A laboratory clamp locks on its stand rod when this part, turned by hand with up to 1.5 N m, drives a slit plastic cone down into a seat. Heights count from the top face of the seat's boss, which has a male M33 x 2 thread running 7 mm down from there. The cone's flange is 30.3 mm across and 1.2 thick, with a 27.7 mm neck below it. Its top lies at +4.5 mm when locked on a 12.5 mm rod, 0.9 lower on the thinnest rod and 0.4 higher on the thickest, 12.7 mm, which passes through. The thrust is 150 N. The cone sticks in its seat and must be drawn out again with up to 30 N. Fingers may be wet, and acid and alkali drip on it. We need 30,000 a year.

I mould it in polypropylene, which stands the drips, on an unscrewing core. It is a cup 39.5 mm across and 16 high, with a 3 mm roof that presses the flange and a 16.5 mm hole for the rod. The thread is 10.2 mm long and ends 1.7 mm above the boss in the locked position, so the 0.9 mm of extra travel on a thin rod never brings the nut down on the boss.

To draw the cone out, a bead 29.2 mm across sits under the roof, below a 30.7 mm groove. It catches the flange by 0.55 mm a side on a 12.5 mm rod. On the thinnest, 12 mm, the slit cone closes and its flange shrinks to 29.8 mm, which leaves a catch of 0.3 mm; the rod inside keeps it from closing further. The bead stands 5% inside the groove, little enough to strip off the core. Twelve ribs, 1.7 mm proud, give wet fingers a hold: 1.5 N m is 70 N at their crests.

The part in CadQuery (millimetres):

```python
"""Nut. The bead under its roof strips off the core as that unscrews.

z counts up from the open end, which lies 8.5 mm below the boss's top face when locked on a 12.5 mm rod.
"""

import cadquery as cq

BORE_DRAFT = 0.6
PLAY = 0.2  # of the running fits
BOSS_THREAD = 33
NUT_D = 39.5
NUT_H = 16
NUT_HOLE = 16.5
NUT_ROOF = 3
NUT_RIBS, NUT_RIB_W, NUT_RIB_OUT, NUT_RIB_L = 12, 2.8, 1.7, 12.5
NUT_GROOVE_D, NUT_BEAD_D, NUT_BEAD_H = 30.7, 29.2, 1.5  # a bead under the roof draws the wedge out by its flange
WEDGE_WALL = 1.2
NUT_THREAD_L = NUT_H - NUT_ROOF - WEDGE_WALL - PLAY / 2 - NUT_BEAD_H


def ribbed_cup(d, height, roof, thread, hole, edge, ribs, rib_w, rib_out, rib_l):
    """A screw cap with a hole in its roof and round grip ribs, standing on its open end."""
    rib = (
        cq.Workplane("XY")
        .center(d / 2 + rib_out - 0.75 * rib_w, 0)
        .slot2D(1.5 * rib_w, rib_w)
        .extrude(rib_l, taper=BORE_DRAFT)
        .faces(">Z").edges().fillet(rib_w / 4)
    )
    cup = (
        cq.Workplane("XY")
        .circle(d / 2)
        .extrude(height, taper=BORE_DRAFT)
        .faces(">Z").edges().fillet(edge)
    )
    for i in range(ribs):
        cup = cup.union(rib.rotate((0, 0, 0), (0, 0, 1), i * 360 / ribs))
    return (
        cup
        .cut(cq.Workplane("XY").circle(thread / 2).extrude(height - roof))
        .cut(cq.Workplane("XY").circle(hole / 2).extrude(height))
    )


groove_r, bead_r, top = NUT_GROOVE_D / 2, NUT_BEAD_D / 2, NUT_THREAD_L + NUT_BEAD_H
nut = ribbed_cup(NUT_D, NUT_H, NUT_ROOF, BOSS_THREAD, NUT_HOLE, 1, NUT_RIBS, NUT_RIB_W, NUT_RIB_OUT, NUT_RIB_L)
bead = (
    cq.Workplane("XZ")
    .polyline([
        (BOSS_THREAD / 2 + 1, NUT_THREAD_L), (groove_r, NUT_THREAD_L), (bead_r, top - 0.75), (bead_r, top - 0.45), (groove_r, top),
        (groove_r, NUT_H - 1), (BOSS_THREAD / 2 + 1, NUT_H - 1),
    ])
    .close()
    .revolve(360, (0, 0, 0), (0, 1, 0))
)

result = nut.union(bead)
```
